Each end of a 0.6 mm resistance wire is welded to this part, which grips a ceramic tube of 28 diameter, give or take 2%, and passes pulses of 13 A on to a lead with an M4 ring lug 8 wide. An M4 bolt with two disc springs of 8 diameter, 0.3 of travel in all, draws it tight while it heats by about 300 K; cement covers the tube out to 17.4 from the axis, save for a window round the lugs, 8 along the tube and 10 across, and an earthed side wall stands 51 from the axis and must be kept at least 8 away. The yearly need is 4,000.

Growth settles the material. The girth is 88 mm, so over 300 K 430 stainless grows 88 x 10.5e-6 x 300 = 0.28 mm, and the tube takes back about 0.05. That stays within the springs' 0.3 mm. Grade 304 would grow 0.45 mm and come loose.

The strip is 8 x 0.8 mm, laser cut and formed on a multi-slide. Its two lugs stand 2.5 mm apart, because 2% on the tube changes the girth by 1.8 mm.

The clamp bolt goes through both lugs at 21 mm from the axis, outside the cement; its springs reach in to 17 mm, in the cement's window. One lug runs on to a second hole at 32 mm, so the ring lug has its own bolt and can be removed without slackening the band. It ends at 36.5 mm, over 14 mm from the side wall.

The model, in OpenSCAD:

```openscad
// Terminal band.

$fn = 96;

CORE_D = 28;
BAND_W = 8;
BAND_T = 0.8;
BAND_OPEN = 15;
BAND_GAP = 2.5;  // a bolt draws the lugs together; the gap takes 2% of scatter in the fired core
CLAMP_X = 21;
BAND_DROP = CORE_D / 2 * sin(BAND_OPEN) - BAND_GAP / 2;
BAND_KNEE = CORE_D / 2 * cos(BAND_OPEN) + BAND_DROP * tan(BAND_OPEN);
LUG_X = 32;
LUG_END = 4.5;
LUG_HOLE = 4.2;
LUG_R = 2;

KNEE_R = 2 * BAND_T;
eps = 0.01;

function arc(c, r, from, to, n = $fn / 2) =
    [for (i = [0 : n]) let (a = from + (to - from) * i / n) c + r * [cos(a), sin(a)]];

// Line of the half band, at a distance t outside the core
function half_line(end, t) = concat(
    arc([0, 0], CORE_D / 2 + t, 180, BAND_OPEN),
    arc([BAND_KNEE + KNEE_R * tan((90 - BAND_OPEN) / 2), BAND_GAP / 2 + KNEE_R],
        KNEE_R - t, 180 + BAND_OPEN, 270),
    [[end, BAND_GAP / 2 + t]]
);

module half_profile(end) {
    inner = half_line(end, 0);
    outer = half_line(end, BAND_T);
    polygon(concat(inner, [for (i = [len(outer) - 1 : -1 : 0]) outer[i]]));
}

// Band seen along Y, with the lug's corners rounded
module plan(end) {
    hull() {
        translate([-CORE_D, -BAND_W / 2])
            square([CORE_D, BAND_W]);
        for (s = [-1, 1])
            translate([end - LUG_R, s * (BAND_W / 2 - LUG_R)])
                circle(LUG_R);
    }
}

module half_band(hole) {
    end = hole + LUG_END;
    intersection() {
        linear_extrude(BAND_W + 2 * eps, center = true)
            half_profile(end + eps);
        rotate([90, 0, 0])
            linear_extrude(2 * CORE_D, center = true)
                plan(end);
    }
}

difference() {
    union() {
        half_band(CLAMP_X);
        mirror([0, 1, 0])
            half_band(LUG_X);
    }
    for (x = [CLAMP_X, LUG_X])
        translate([x, 0, 0])
            rotate([90, 0, 0])
                cylinder(d = LUG_HOLE, h = BAND_W, center = true);
}
```
